Enclose the oil-wetted spur gears that turn a robot's forearm. Datum: x along the forearm, y up from the elbow axis; the gear case's gasketed face is z = 0 and the cover stands toward −z.

- M4 threads: (190, 228), (137, 184), (137, 58), (158, 31), (223, 34), (257, 67), (270, 202). The case's rim runs 8 mm outside them.
- Large gear: Ø101.3 at (205, 145); its end screw reaches z = −29.
- Small gear: Ø53.8 at (182, 74), to z = −25.

Two M10x1 plugs must let a fitter fill and vent the oil, check its level with the forearm horizontal, and drain it with the forearm pointing down. The large gear should just dip.

Wood dust, splashes and knocks outside. Quantity: 3,000 a year.

The cover is an oil pan on its side, so it needs a stiff flange and a tight skin. I die-cast it in A380 with its seven screw holes; only the two plug threads are cut afterwards.

The flange is 3 mm thick and follows the case's rim. Inside it, flat drafted sides of about 2.5 mm stand just clear of the large gear. They lean in to a smaller crown, 62 mm out. The room's crown is drawn in by 2.5 mm from the outer one, so the steep left and front walls keep the thickness of the sides. With 1 mm they would thin to about 1.2 mm at the crown's corners near (148, 96) and (256, 168), half of what the sides have and too little for knocks on a skin that holds oil.

The front plug is at about y = 105. The large gear reaches down to 145 − 50.6 = 94 mm, so oil up to the hole's lower edge, about y = 100, reaches roughly 6 mm up the gear and nearly covers the small one. With the forearm down, the front wall becomes the bottom and the same plug drains most of the oil; a little stays below the boss's mouth. The second plug is in the top wall, for filling and venting.

A boss behind each plug gives its thread more length than the thin wall could. Both lie square to their walls, so their sealing rings bear evenly.

The model, in CadQuery:

```python
"""J4 cover."""

from math import radians, tan
import cadquery as cq

Z = cq.Vector(0, 0, 1)
DRAFT = 1.5
CLEAR = {4: 4.5}
PLUG_THREAD = (10, 1)  # DIN 908 oil plugs: diameter, pitch
J4_OUTLINE = [(190, 228), (137, 184), (137, 58), (158, 31), (223, 34), (257, 67), (270, 202)]
J4_OUTLINE_R = 8
J4_CROWN = [(192, 194), (152, 130), (148, 96), (152, 88), (232, 92), (240, 98), (256, 168)]
J4_COVER_SIDE = 26
J4_COVER_HIGH = 62
J4_COVER_WALL = 3
J4_COVER_PORTS, J4_COVER_PORT_AT = [(5, 0.28), (6, 0.75)], 15


def shrunk(points, by, z):
    """An anticlockwise polygon with each side moved in."""
    points, out = [cq.Vector(*p) for p in points], []
    for a, b, c in zip([points[-1], *points], points, [*points[1:], points[0]]):
        m, n = Z.cross(b - a).normalized(), Z.cross(c - b).normalized()
        out.append(b + (m + n) * (by / (1 + m.dot(n))) + Z * z)
    return cq.Wire.makePolygon(out, close=True)


def j4_rim(r, z):
    return cq.Workplane("XY", origin=(0, 0, z)).polyline(J4_OUTLINE).close().offset2D(r).val()


def j4_facets(wall=0):
    sections = [
        shrunk(J4_OUTLINE, 4 + wall, wall),
        shrunk(J4_OUTLINE, 5 + wall, 0.4 * wall - J4_COVER_SIDE),
        shrunk(J4_CROWN, wall, wall - J4_COVER_HIGH),
    ]
    return cq.Workplane(obj=cq.Solid.makeLoft(sections, True))


def j4_cover_body():
    grow = J4_COVER_WALL * tan(radians(DRAFT))
    pad = cq.Solid.makeLoft([j4_rim(J4_OUTLINE_R + grow, 0), j4_rim(J4_OUTLINE_R, -J4_COVER_WALL)], True)
    cover = cq.Workplane("XY").add(pad).union(j4_facets())
    return cover.pushPoints(J4_OUTLINE).hole(CLEAR[4])


def j4_cover_ports():
    """Each lies square to a drafted side wall."""
    ports = []
    for side, share in J4_COVER_PORTS:
        a, b = (cq.Vector(*J4_OUTLINE[k % len(J4_OUTLINE)]) for k in (side, side + 1))
        out = (b - a).cross(Z).normalized()
        at = a + (b - a) * share - out * (4 + J4_COVER_PORT_AT / J4_COVER_SIDE) - Z * J4_COVER_PORT_AT
        ports.append((at, (out - Z * (1 / J4_COVER_SIDE)).normalized()))
    return ports


def j4_cover_room():
    room = j4_facets(J4_COVER_WALL - 0.5)
    high = J4_COVER_HIGH + 8 - J4_COVER_PORT_AT
    for at, out in j4_cover_ports():
        boss = at - out * 2
        post = cq.Solid.makeCone(8 + high * tan(radians(DRAFT)), 8, high, cq.Vector(boss.x, boss.y, -J4_COVER_HIGH), Z)
        room = room.cut(cq.Workplane(obj=post))
    return room


result = j4_cover_body().cut(j4_cover_room())

# oil ports, through the wall and its bosses
for at, out in j4_cover_ports():
    port = cq.Workplane(cq.Plane(origin=at + out, normal=out)).circle(PLUG_THREAD[0] / 2).extrude(-14)
    result = result.cut(port)
```
